At the lower end of a trimmer's boom sits the joint that tilts the cutter. Two plates, one on each side of the boom tube, form its fork. They also carry a second pivot for the tilting linkage.

From the tilt pin's centre, y up along the boom:
- Tilt pin: 30 mm, held in both plates.
- Linkage pivot: a hub 45 mm outside, at x = 55, y = 85, welded into both plates.
- Boom tube: 100 mm wide, centred on x = 0, its end at y = 135. The plates lie on faces 80 mm apart.
- Between the plates a hub 71 mm long and 55 mm in diameter turns through 215°.
- The linkage tilts the cutter with up to 4 kN m (its cylinder's 25 kN on a lever of 160 mm at most), and the reaction passes through these plates.

Forty a year, for outdoor use.

The boom tube stops 135 mm short of the tilt pin, which leaves the space between the plates free for the turning hub. The plates have to bridge that space and then hold the tube.

I let them lap the tube by 160 mm, up to y = 295, where they narrow to a 30 mm radius. The long lap spreads the 4 kN m along the welds.

The outline simply wraps the three places that carry load: 42 mm radius round the tilt pin, 36 mm round the linkage hub and the narrow end on the boom. That leaves 27 mm of steel beside the 30 mm pin hole and 13 mm beside the 45.3 mm hub hole, where the welded hub itself stiffens the rim.

The main forces lie in the plate's plane, so it is flat, 10 mm S355, laser-cut. The pin holes are drawn at their finished 30 mm: the laser cuts them at 27 mm, and they are bored to size as a pair after welding.

CAD program (FreeCAD, mm):

```python
"""Fork plate."""

import math
import FreeCAD as App
import Part
from FreeCAD import Vector

WELD_GAP = 0.3  # a piece that is welded into a cut-out is this much smaller
BOOM_SHORT = 135
SIDE_T = 10  # the plate's thickness
ROCKER_PIVOT = (55, 85)
TILT_PIN_D = 30
LINK_HUB_D = 45


def around(*circles):
    """A face drawn anticlockwise round circles (x, y, r); a negative r is a hollow corner, 0 a sharp one."""
    rim = lambda c, a: Vector(c[0] + c[2] * math.cos(a), c[1] + c[2] * math.sin(a), 0)
    pairs = list(zip(circles, circles[1:] + circles[:1]))
    normals = [math.atan2(b[1] - a[1], b[0] - a[0]) - math.acos((a[2] - b[2]) / math.dist(a[:2], b[:2])) for a, b in pairs]
    edges = []
    for k, (a, b) in enumerate(pairs):
        before, after = normals[k - 1], normals[k]
        turn = (after - before) % math.tau - (math.tau if a[2] < 0 else 0)
        if a[2]:
            edges.append(Part.Arc(rim(a, before), rim(a, before + turn / 2), rim(a, after)).toShape())
        edges.append(Part.LineSegment(rim(a, after), rim(b, after)).toShape())
    return Part.Face(Part.Wire(edges))


plate = around((0, 0, 42), (*ROCKER_PIVOT, 36), (0, BOOM_SHORT + 130, 30)).extrude(Vector(0, 0, SIDE_T))
plate = plate.cut(Part.makeCylinder(TILT_PIN_D / 2, SIDE_T))
plate = plate.cut(Part.makeCylinder((LINK_HUB_D + WELD_GAP) / 2, SIDE_T, Vector(*ROCKER_PIVOT, 0)))

result = plate
Part.show(result)
```
